Fixed in the front half of a rover, this housing carries the shaft on which the rear half rolls ±15°. Zero is its front end.

- Shaft: 40 mm, in two 32008 taper bearings (outer rings 68 mm across, 14.5 mm wide). Their outer rings seat against stops at 30 and 165 mm, facing away from each other.
- Seals: 72 mm across, 8 mm wide, one at each end. The rear end may reach 195 mm.
- Front support: a plate with an 80 mm bore, from 2 to 22 mm. It must stay in place and not turn while a tube is slid over it from the front.
- Rear support: a plate with an 84 mm bore, from 165 to 185 mm, with six M6 threads on a 102 mm circle, one of them at the top.
- Lock: an M16 x 1.5 cone-point screw from the left side, at 78 mm, into the shaft's seat.

Bending is up to 455 N m. Locked, the point may see 19.5 kN sideways. Dusty. Two a year.

The lock screw is the hard case. Inside, the bore is 60 mm, but at 78 mm a land narrows it to 42 mm over 30 mm of length. The thread there is 21 mm long instead of 12. Spread over it, 19.5 kN makes 19,500 / (16 x 21) = 58 MPa on average. But the point stands 14.5 mm from the thread's middle, so the inner end sees 58 x (1 + 6 x 14.5 / 21) = 300 MPa, which is why I choose 7075.

All else is concentric, so it is turned from bar and bored from both ends. Shoulders at 30 and 165 mm stop the bearings. Their middles lie 150 mm apart, so 455 N m puts about 3 kN on each. The bores open to 72 mm at the ends for the seals, with 1 mm lead-ins.

Outside, 80 mm steps up to 84 mm at 22 mm. That shoulder and a 4 mm keyway hold the front plate. At the rear, a 118 mm flange, 10 mm thick, bolts to the other plate with six M6 screws.

The part in build123d (millimetres):

```python
"""Pivot housing. z points to the rear, and the front end lies on z = 40, so the brief's lengths are z - 40; -x is left and y is up."""

from math import cos, radians, sin
from build123d import *

CLEAR = {3: 3.4, 4: 4.5, 5: 5.5, 6: 6.6, 8: 9}  # clearance holes, ISO 273 medium
EDGE = 0.5  # lead-in chamfers
SLIP = 0.03  # a spigot under its H7 bore
KEYS = {4: (10, 2.5), 2: (8, 1.2)}  # DIN 6885 A by width: length, depth in the shaft
FRONT_END_X = 225
LARGE_HOLE_X = (-360, -250, -140, 118)
BULKHEAD_T = 20
MID_BULKHEAD_X = 42
MID_BULKHEAD_BORE = 80
PIVOT_D, PIVOT_ROOM_D, PIVOT_FLANGE_D, PIVOT_FLANGE_T, PIVOT_SCREW_R = 84, 60, 118, 10, 51
PIVOT_START, PIVOT_END = MID_BULKHEAD_X - 2, FRONT_END_X + PIVOT_FLANGE_T
TAPER_D = 68
TAPER_DEPTH = 30
PIVOT_SEAL = (50, 72, 8)  # DIN 3760 AS, greased between its lips
LOCK_X = LARGE_HOLE_X[-1]  # a key reaches the lock screw through this hole in the side of the tube round the housing
LOCK_D = 16
LOCK_LAND_D = 42
LOCK_LAND_L = 30
X, Y, Z = Vector(1, 0, 0), Vector(0, 1, 0), Vector(0, 0, 1)
FLIP = Rot(180, 0, 0)


def facing(point, way, x_way=None):
    """A place at point whose z points along way."""
    return Plane(point, x_dir=x_way, z_dir=way).location


def circle_of(radius, count, start=0):
    return [(radius * cos(radians(start + 360 * k / count)), radius * sin(radians(start + 360 * k / count))) for k in range(count)]


def on_face(points, z, way=1):
    """Places on a face at height z that looks up (1) or down (-1)."""
    return [Pos(x, y, z) * (Location() if way > 0 else FLIP) for x, y in points]


def chamfered(corners):
    """The points of a half section (r, z); a third number chamfers that corner."""
    points = []
    for before, corner, after in zip(corners[-1:] + corners, corners, corners[1:] + corners[:1]):
        here = Vector(corner[:2])
        if len(corner) == 2:
            points.append(here)
        else:
            points += [here + (Vector(other[:2]) - here).normalized() * corner[2] for other in (before, after)]
    return [(p.X, p.Y) for p in points]


def half_section(corners):
    with BuildSketch(Plane.XZ, mode=Mode.PRIVATE) as section:
        Polygon(*chamfered(corners), align=None)
    return section.sketch


def turned(start, outside, inside=()):
    """The corners of a turned piece from its steps (diameter, up to z, chamfer if not the usual); outer corners are chamfered."""
    def corners(steps, sign):
        found, z = [], start
        radii = [-sign * 1e3, *(step[0] / 2 for step in steps), -sign * 1e3]
        for k, (d, to, *lead) in enumerate(steps):
            for at, neighbour in ((z, radii[k]), (to, radii[k + 2])):
                proud = sign * (d / 2 - neighbour)
                found.append((d / 2, at, min(*(lead or [EDGE]), proud / 2)) if proud > 0 else (d / 2, at))
            z = to
        return found
    return corners(outside, 1) + (corners(inside, -1)[::-1] or [(0, outside[-1][1]), (0, start)])


def key_seat(shaft_d, width, z):
    """The floor of a keyway that opens toward -y."""
    return facing((0, KEYS[width][1] - shaft_d / 2, z), -Y, Z)


def keyed_shaft(corners, seats, width):
    with BuildPart() as shaft:
        revolve(half_section(corners), Axis.Z)
        with BuildSketch(*seats):
            SlotOverall(KEYS[width][0], width)
        extrude(amount=width, mode=Mode.SUBTRACT)
    return shaft.part


PIVOT_SCREWS = circle_of(PIVOT_SCREW_R, 6, 30)
TAPER_SEATS = (PIVOT_START + TAPER_DEPTH, PIVOT_END - TAPER_DEPTH)
LOCK_HOLE = facing((-PIVOT_D / 2, 0, LOCK_X), -X)
BULKHEAD_KEY = Rot(0, 0, 90) * key_seat(MID_BULKHEAD_BORE, 4, MID_BULKHEAD_X + BULKHEAD_T - 7)
PIVOT_HOUSING = turned(PIVOT_START, [(MID_BULKHEAD_BORE - SLIP, MID_BULKHEAD_X + BULKHEAD_T, 1), (PIVOT_D - SLIP, FRONT_END_X), (PIVOT_FLANGE_D, PIVOT_END)],
                       [(PIVOT_SEAL[1], PIVOT_START + PIVOT_SEAL[2], 1), (TAPER_D, TAPER_SEATS[0]), (PIVOT_ROOM_D, LOCK_X - LOCK_LAND_L / 2),
                        (LOCK_LAND_D, LOCK_X + LOCK_LAND_L / 2), (PIVOT_ROOM_D, TAPER_SEATS[1]), (TAPER_D, PIVOT_END - PIVOT_SEAL[2]), (PIVOT_SEAL[1], PIVOT_END, 1)])

with BuildPart() as housing:
    add(keyed_shaft(PIVOT_HOUSING, [BULKHEAD_KEY], 4))
    with Locations(LOCK_HOLE):
        Hole(LOCK_D / 2, PIVOT_D / 2)  # tapped M16 x 1.5
    with Locations(*on_face(PIVOT_SCREWS, PIVOT_END)):
        Hole(CLEAR[6] / 2)

result = housing.part
```
